A battery pack sits in the back of a hand-held pipette, and users change it without tools. This part closes its bay. Yearly need: 20,000.

Heights run up from the foot of the rebate; depths run inwards from the rebate's floor.

- Rebate: 33.5 mm wide, 49.8 high, 1.5 deep, narrowing to 24.6 mm over the lowest 8.5 mm, corners rounded 2.6 mm.
- At the top, a fixed wall, 10 mm wide, has its underside at height 48.5 and its inner end 8.5 mm deep. Below it is an opening 22 mm wide and 6 high.
- At the foot, an 8.6 mm wide opening has its lower edge 3.0 mm below the rebate, in a wall 1.4 mm thick. A finger hollow, 12.3 mm wide, runs 10 mm below the rebate.
- The pack's back lies 1 mm under the rebate's floor, and a 1.5 mm foam pad between must be kept squeezed.
- A knock must not open it; a fingernail should, with about 5 N.
- Wiped with ethanol.

One moulding in PC-ABS does the whole job: a 1.5 mm plate, a rigid hook at the top and a spring latch at the foot.

The hook reaches in through the upper opening and catches behind the wall's inner end with 0.15 mm of play. It comes free when the foot is swung out.

The latch is a U, 8 mm wide with legs 1 mm thick and 2 mm apart. Folding the spring gives it length without a taller door. Its barb reaches 0.75 mm under the edge of the lower opening, and its holding face is square, so a knock outwards does not cam it open. A lip in the finger hollow lets a nail press the latch back and then lift the door. I estimate 3.5 N, to be tested.

The plate's inner face squeezes the pad from 1.5 to about 1.1 mm, once the pad has pushed the door out through the play of hook and barb, which keeps the pack still. In the mould a blade forms the gap in the U, and slides free the hook and the barb.

The part in OpenSCAD (millimetres):

```openscad
// Battery door. y runs up, with the rebate's foot at y = 7.85; z runs inwards from the rebate's floor.
// HEAD_BACK and CATCH_DEPTH are depths behind the pipette's front face.

$fn = 96;
eps = 0.01;

HEAD_BACK = 30;
DOOR_W = 33.2;
DOOR_T = 1.5;
DOOR_FOOT = 8;
DOOR_TOP = 57.5;
BAY_WALL = 1.4;
CATCH_S = 56.3;  // keeper of the door's upper hook
CATCH_DEPTH = 20;
// U-shaped spring at the door's foot
LATCH_W = 8;
LATCH_T = 1;
LATCH_GAP = 2;
LATCH_L = 6.5;
LATCH_BARB = 0.9;
LATCH_S = DOOR_FOOT - LATCH_GAP - LATCH_T;

function unit(v) = v / norm(v);

// The arc that rounds corner p between its neighbours a and b.
function arc(a, p, b, r) =
    let (
        u = unit(a - p),
        v = unit(b - p),
        half = acos(u * v) / 2,
        centre = p + unit(u + v) * r / sin(half),
        start = p + u * r / tan(half) - centre,
        from = atan2(start.y, start.x),
        sweep = (180 - 2 * half) * sign(cross(p - a, b - p)),
        n = ceil($fn * abs(sweep) / 360)
    )
    [for (i = [0 : n]) centre + r * [cos(from + sweep * i / n), sin(from + sweep * i / n)]];

// A closed outline; a corner's third number is its radius.
module outline(corners) {
    n = len(corners);
    xy = [for (c = corners) [c[0], c[1]]];
    polygon([
        for (i = [0 : n - 1])
            each len(corners[i]) == 3
                ? arc(xy[(i + n - 1) % n], xy[i], xy[(i + 1) % n], corners[i][2])
                : [xy[i]]
    ]);
}

// A side view (y, z) drawn out across the handle.
module across(width = 80) {
    rotate([90, 0, 90])
        linear_extrude(width, center = true)
            children();
}

module door_outline() {
    w = DOOR_W / 2;
    outline([
        [w - 4.4, DOOR_FOOT, 2.5],
        [w, DOOR_FOOT + 8.5, 2.5],
        [w, DOOR_TOP, 2.5],
        [-w, DOOR_TOP, 2.5],
        [-w, DOOR_FOOT + 8.5, 2.5],
        [-w + 4.4, DOOR_FOOT, 2.5]
    ]);
}

// The room between the latch's two legs.
module latch_gap() {
    near = DOOR_FOOT;
    far = DOOR_FOOT - LATCH_GAP;
    turn = LATCH_L + LATCH_GAP / 2;
    outline([
        [near, -DOOR_T - eps],
        [near, 0],
        [near - 0.1, turn, 0.8],
        [far + 0.1, turn, 0.8],
        [far, -DOOR_T],
        [far, -DOOR_T - eps]
    ]);
}

module hook() {
    s = CATCH_S - 0.05;
    z = HEAD_BACK - DOOR_T - CATCH_DEPTH + 0.15;  // the hook comes free as the door's foot is swung out
    sunk = -DOOR_T / 2;  // rooted inside the door's plate
    across(width = 9)
        outline([
            [s, sunk],
            [s, z],
            [s + 0.6, z],
            [s + 0.6, z + 0.55],
            [s - 0.2, z + 1.85],
            [s - 0.9, z + 1.85],
            [s - 1.15, 0],
            [s - 1.15, sunk]
        ]);
}

module latch() {
    s = LATCH_S;
    z = BAY_WALL + 0.1;
    root = DOOR_FOOT + LATCH_T;
    turn = LATCH_L + LATCH_GAP / 2 + LATCH_T;
    lip = [[s, -0.7], [s - 1, -0.7], [s - 1, -DOOR_T]];  // a nail under it presses the latch back and lifts the door
    barb = [[s + 0.05, z + 2.6], [s - LATCH_BARB, z + 0.5], [s - LATCH_BARB, z], [s, z]];
    across(width = LATCH_W)
        difference() {
            outline(concat(
                [[root, -DOOR_T], [root, 0], [root - 0.1, turn, 1.8], [s + 0.1, turn, 1.8]],
                barb,
                lip
            ));
            latch_gap();
        }
}

module door() {
    union() {
        translate([0, 0, -DOOR_T])
            linear_extrude(DOOR_T)
                door_outline();
        hook();
        latch();
    }
}

door();
```
